- Removable rear pivot for an air cylinder: 1,961 N when the cylinder pushes, 1,621 N when it pulls.
- Datum: the cylinder's rear face, 50.8 mm square, on the axis. The pivot must not press on this face.
- Seats: four round steel nut ends, 11.1 mm in diameter, on a 36.32 mm square, standing 2.3 mm out. They locate and carry the part.
- Screws: 1/4-28 × 3/4 in socket heads, 9.5 mm across. Each nut's thread starts 4.5 mm below its end and is free to 15.7 mm. Preload is 7.5 kN each.
- Pin: 12.7 mm, crosswise, 19.05 mm behind the datum.
- Machine's eye: 19.05 mm wide, parallel sides, end radius up to 15.9 mm, swinging 45° each way.
- Nothing may reach more than 15 mm behind the pin's centre at any of these angles.
- Indoor machines; 1,000 parts a year.

Two ears on a plate suit a sand casting at this volume, and ductile iron takes the bending. The ears carry 3° and 1.5° of draft. The back, edges, gap, seats and pin holes are machined.

Four counterbores, 2.0 mm deep, drop over the nut ends and hold the plate 0.3 mm off the cylinder.

The gap is 19.4 mm for the eye, and the holes are reamed to 12.73 mm. The eye would strike a flat plate, so a pocket clears 16.3 mm round the pin. Its floor is 2.5 mm thick, but 5.5 mm strips of full 9.2 mm thickness remain at both sides. They take the bending at about 21 MPa.

Ears about 10 mm thick keep pin pressure at 1,961 / (2 × 10 × 12.7) = 7.7 MPa. Their crowned tips end 12 mm behind the pin. Spot faces beside the ears seat the screw heads.

The part in build123d (millimetres):

```python
"""Clevis. The plate's back is z = 0; the floors of its counterbores are clamped to the ends of the sleeve nuts. The pin lies along X."""

from build123d import *

IN = 25.4
EDGE = 0.4  # edge break
HOLE_LEAD = 0.3  # at the mouths of the corner holes
TIE_PITCH = 1.43 * IN  # NFPA square pattern
SLEEVE_HOLE_D = 11.3
SLEEVE_PROUD = 2.3  # enters the clevis, locates it and bears on it
PLATE_GAP = 0.3  # the plate's back is faced clear of the cylinder's rear face, so that the sleeve nuts are its only seat
PLATE_SEAT_DEPTH = SLEEVE_PROUD - PLATE_GAP
PLATE, PLATE_T, PLATE_CORNER = 50, 3 / 8 * IN - PLATE_GAP, 1.5
PIN_AT = 0.75 * IN - PLATE_GAP
PIN_HOLE_D = 0.5 * IN + 0.03
EAR_GAP = 19.4
EAR_SPAN, EAR_FACE_DRAFT = 40, 1.5  # over both ears, at the root
EAR_W, EAR_SIDE_DRAFT = 15 / 16 * IN, 3
EAR_TIP = 31 - PLATE_GAP
EAR_CROWN_R, EAR_BLEND_R, EAR_EDGE_R = 15, 3, 0.8
EAR_ROOT_R = 1.5
EYE_R, EYE_PLAY = 5 / 8 * IN, 0.4  # the largest swing radius of NFPA eye brackets
EYE_POCKET_L, EYE_POCKET_R, EYE_POCKET_FLOOR = 39, 5.5, PIN_AT - EYE_R - EYE_PLAY
SCREW_HOLE_D = 6.8
SPOT_FACE_D, SPOT_FACE_DEPTH = 10.5, 0.8
TIE_PLACES = [(a * TIE_PITCH / 2, b * TIE_PITCH / 2) for a, b in ((1, 1), (-1, 1), (-1, -1), (1, -1))]
UP = (Align.CENTER, Align.CENTER, Align.MIN)


def eared_plate(plate):
    """The plate with both ears as one drafted block, before the gap parts them."""
    rise = EAR_TIP - PLATE_T
    with BuildPart() as ears:
        with BuildSketch(Plane.YZ) as side:
            with Locations((0, PLATE_T)):
                Trapezoid(EAR_W, rise + 1, 90 - EAR_SIDE_DRAFT, align=(Align.CENTER, Align.MIN))
            with Locations((0, EAR_TIP - EAR_CROWN_R)):
                Circle(EAR_CROWN_R, mode=Mode.INTERSECT)
            fillet(side.vertices().filter_by_position(Axis.Y, PIN_AT, EAR_TIP - 1), EAR_BLEND_R)
        extrude(amount=EAR_SPAN, both=True)
        with BuildSketch(Plane.XZ):
            with Locations((0, PLATE_T)):
                Trapezoid(EAR_SPAN, rise + 1, 90 - EAR_FACE_DRAFT, align=(Align.CENTER, Align.MIN))
        extrude(amount=EAR_W, both=True, mode=Mode.INTERSECT)
        outer = ears.faces().sort_by(Axis.X)
        fillet([e for face in (outer[0], outer[-1]) for e in face.edges() if e.center().Z > PLATE_T + 1], EAR_EDGE_R)
        add(plate)
        top = ears.faces().filter_by(Plane.XY).sort_by(Axis.Z)[-1]
        fillet(top.inner_wires()[0].edges(), EAR_ROOT_R)
    return ears.part


with BuildPart() as plate:
    with BuildSketch():
        RectangleRounded(PLATE, PLATE, PLATE_CORNER)
    extrude(amount=PLATE_T)
    chamfer(plate.edges().filter_by(Plane.XY), EDGE)
with BuildPart() as clevis:
    add(eared_plate(plate.part))
    with Locations((0, 0, PLATE_T)):
        Box(EAR_GAP, PLATE, EAR_TIP, align=UP, mode=Mode.SUBTRACT)
    with BuildSketch(Plane.XY.offset(EYE_POCKET_FLOOR)):
        RectangleRounded(EAR_GAP, EYE_POCKET_L, EYE_POCKET_R)
    extrude(amount=PLATE_T, mode=Mode.SUBTRACT)
    with Locations((0, 0, PLATE_T)), Locations(*TIE_PLACES):
        Hole(SPOT_FACE_D / 2, SPOT_FACE_DEPTH)
    with Locations((0, 0, PLATE_T - SPOT_FACE_DEPTH)), Locations(*TIE_PLACES):
        CounterSinkHole(SCREW_HOLE_D / 2, SCREW_HOLE_D / 2 + HOLE_LEAD, PLATE_T, 90)
    with Locations(Plane((0, 0, 0), z_dir=(0, 0, -1))), Locations(*TIE_PLACES):
        CounterSinkHole(SLEEVE_HOLE_D / 2, SLEEVE_HOLE_D / 2 + HOLE_LEAD, PLATE_SEAT_DEPTH, 90)
    with Locations(Plane((0, 0, PIN_AT), z_dir=(1, 0, 0))):
        Hole(PIN_HOLE_D / 2)

result = clevis.part
```
